Think of a hubcap for a robot's ear: a decorative round cover that hides two screws and comes off with the fingertips, without tools.

It sits in a round recess, 57.4 mm across and 1.6 mm deep. In the middle of the recess a 10 × 3 mm magnet lies flush with the floor, and a second one of the same size is available for the cover. Two pegs, 3 mm across and 2 mm high, stand on the recess's floor 17 mm to either side of the centre. They stop the cover from turning.

The cover may stand up to 7 mm above the recess's floor. It should look like a machined part, with crisp steps and small details, since it is at eye level. It carries no load, but it will be dropped now and then. Each head has two, which makes 120 a year.

Crisp steps and details around a millimetre in size call for resin printing, with the show face clear of the supports.

The disc is 57 mm across, so it drops into the recess with 0.2 mm all round, helped by a small bevel at its lower edge. Its side is 3.4 mm high in a recess 1.6 mm deep. That leaves 1.8 mm for fingertips to grip.

The back has a 3 mm deep pocket for the magnet, which then meets the other one face to face. One millimetre of resin remains over it. Two sockets, 4 mm wide and 2.4 mm deep, fit loosely over the pegs: the recess does the centring, and the pegs only stop it turning.

The front has shallow round steps between 3.6 and 5 mm high. The raised rim has five notches, 1.2 mm deep, with a small rivet mark between each pair.

The part in FreeCAD (millimetres):

```python
"""Ear cap."""

import FreeCAD as App
import Part
from FreeCAD import Vector

SLIDE = 0.2  # play at each side of a printed fit
EAR_CAP_D = 57
EAR_CAP = [(EAR_CAP_D / 2, 3.4), (27.3, 5), (23, 5), (22, 3.6), (20, 3.6), (19.4, 4.6), (15, 4.6), (14.5, 3.9), (14, 4.6), (9.5, 4.6), (8.5, 4), (0, 4)]  # r, height
EAR_NOTCHES, EAR_NOTCH, EAR_RIVET = 5, (8, 9, 1.2), 1.6
EAR_PEGS = [(-17, 0), (17, 0)]
EAR_PEG = (3, 2)
MAGNET = (10, 3)
LEAD_IN = 0.5
ORIGIN, Z_AXIS = Vector(0, 0, 0), Vector(0, 0, 1)


def turned(profile):
    """Revolves a half section (r, z) about z."""
    points = [Vector(r, 0, z) for r, z in profile]
    section = Part.Face(Part.makePolygon(points + points[:1]))
    return section.revolve(ORIGIN, Z_AXIS, 360)


top = max(z for _, z in EAR_CAP)
cap = turned([(0, 0), (EAR_CAP_D / 2 - LEAD_IN, 0), (EAR_CAP_D / 2, LEAD_IN), *EAR_CAP])

notch = Part.makeBox(
    EAR_NOTCH[0], EAR_NOTCH[1], 2 * EAR_NOTCH[2],
    Vector(EAR_CAP_D / 2 - 3 - EAR_NOTCH[0] / 2, -EAR_NOTCH[1] / 2, top - EAR_NOTCH[2]),
)
rivet = Part.makeCylinder(EAR_RIVET / 2, 1.6, Vector(EAR_CAP_D / 2 - 3.3, 0, top - 1.6 / 2))

cuts = []
for i in range(EAR_NOTCHES):
    angle = 90 + i * 360 / EAR_NOTCHES
    cuts.append(notch.rotated(ORIGIN, Z_AXIS, angle))
    cuts.append(rivet.rotated(ORIGIN, Z_AXIS, angle + 180 / EAR_NOTCHES))
for x, y in EAR_PEGS:
    cuts.append(Part.makeCylinder((EAR_PEG[0] + 5 * SLIDE) / 2, EAR_PEG[1] + 2 * SLIDE, Vector(x, y, 0)))
cuts.append(Part.makeCylinder((MAGNET[0] + SLIDE) / 2, MAGNET[1]))

result = cap.cut(cuts)
Part.show(result)
```
